The printer on our autoclave sits behind a plastic flap that folds down. Please design the piece that carries the flap's hinge and stops it when it is open.

It goes on the flat front of a painted chassis of 2 mm steel sheet. The hinge axis is horizontal, 14 mm in front of that face. The hinge is a loose 3 mm rod, 108 mm long. The flap has two ears on it, with 95 mm between their inner faces. Between them, the inside of the flap comes within 6.76 mm of the axis and turns about it from the front to below.

The flap opens by 90 degrees. Its lower edge then swings back to 12 mm behind the axis, between 5 and 8 mm below it, and must come to rest there. Nothing may hang lower than 12 mm below the axis. Only a hand loads it, with about 5 N. 600 a year.

A small U of 2 mm DC01 does both jobs. It is laser-cut, folded twice and spot-welded to the chassis, so no screw heads get in the flap's way. Both are then powder-coated together. Tumbling before that takes off the sharp edges, because fingers reach in here to change paper.

The two ears are 94 mm apart over their outer faces, which leaves 0.5 mm to each ear of the flap. They reach 5 mm past the rod's axis and 4.5 mm below it. Square lower front corners would stand √(5² + 4.5²) = 6.73 mm from the axis. The inside of the flap would pass them with only 0.03 mm to spare, and the powder coat alone uses that up, so the flap would rub. These two corners are therefore rounded to 3 mm. They reach only 5.5 mm from the axis, and more than 1 mm stays free.

The holes for the rod are cut at 3.4 mm. Powder of 0.06 to 0.1 mm on their walls would leave only 3.0 to 3.08 mm of a 3.2 mm hole, in which the 3 mm rod can jam. Of 3.4 mm, at least 3.2 mm is left and the rod turns freely.

The back of the U lies on the chassis, so its front face is 12 mm behind the axis, exactly where the flap's lower edge arrives. A tongue extends this face to 10 mm below the axis and becomes the stop. It is 78 mm wide and starts 8 mm inside each ear's outer face, so it stays clear of the bends.

The model, in FreeCAD:

```python
"""Flap bracket, placed as in the whole autoclave: x to the right, y to the rear, z up.

The chassis's front face is at y = BAY_Y, and the hinge axis runs along x at (y, z) = FLAP_PIN.
"""

import FreeCAD as App
import Part
from FreeCAD import Vector

HALF = 360
BOTTOM = 40
SHEET = 2
COLUMN_X = (230, HALF)
COL = sum(COLUMN_X) / 2
BAY_Y = -68
FLAP_PIN = (-82, 52)
FLAP_EAR = 47
FLAP_ROD = 3
X = Vector(1, 0, 0)


def block(xs, ys, zs):
    return Part.makeBox(xs[1] - xs[0], ys[1] - ys[0], zs[1] - zs[0], Vector(xs[0], ys[0], zs[0]))


def rounded(xs, ys, zs, r):
    """A block with its two upright edges at the high y side rounded."""
    s = block(xs, ys, zs)
    edges = [e for e in s.Edges
             if e.BoundBox.ZLength > (zs[1] - zs[0]) / 2 and abs(e.CenterOfMass.y - ys[1]) < 0.01]
    return s.makeFillet(r, edges)


(y, z), left, right = FLAP_PIN, COL - FLAP_EAR, COL + FLAP_EAR

# Sheet bent into a U, with inside radius SHEET
outer = rounded((left, right), (y - 5, BAY_Y), (z - 4.5, z + 13), 2 * SHEET)
# The ears' lower front corners are rounded, to clear the inside of the flap as it turns
corner = [e for e in outer.Edges
          if abs(e.CenterOfMass.y - (y - 5)) < 0.01 and abs(e.CenterOfMass.z - (z - 4.5)) < 0.01]
outer = outer.makeFillet(3, corner)
inner = rounded((left + SHEET, right - SHEET), (y - 6, BAY_Y - SHEET), (z - 5.5, z + 14), SHEET)
bracket = outer.cut(inner)

tab = block((left + 8, right - 8), (BAY_Y - SHEET, BAY_Y), (BOTTOM + 2, z))
bracket = bracket.fuse(tab).removeSplitter()

# Holes 0.4 wider than the rod, of which the powder coat takes up to 0.2
pin = Part.makeCylinder((FLAP_ROD + 0.4) / 2, 2 * FLAP_EAR + 2, Vector(left - 1, y, z), X)
result = bracket.cut(pin)
Part.show(result)
```
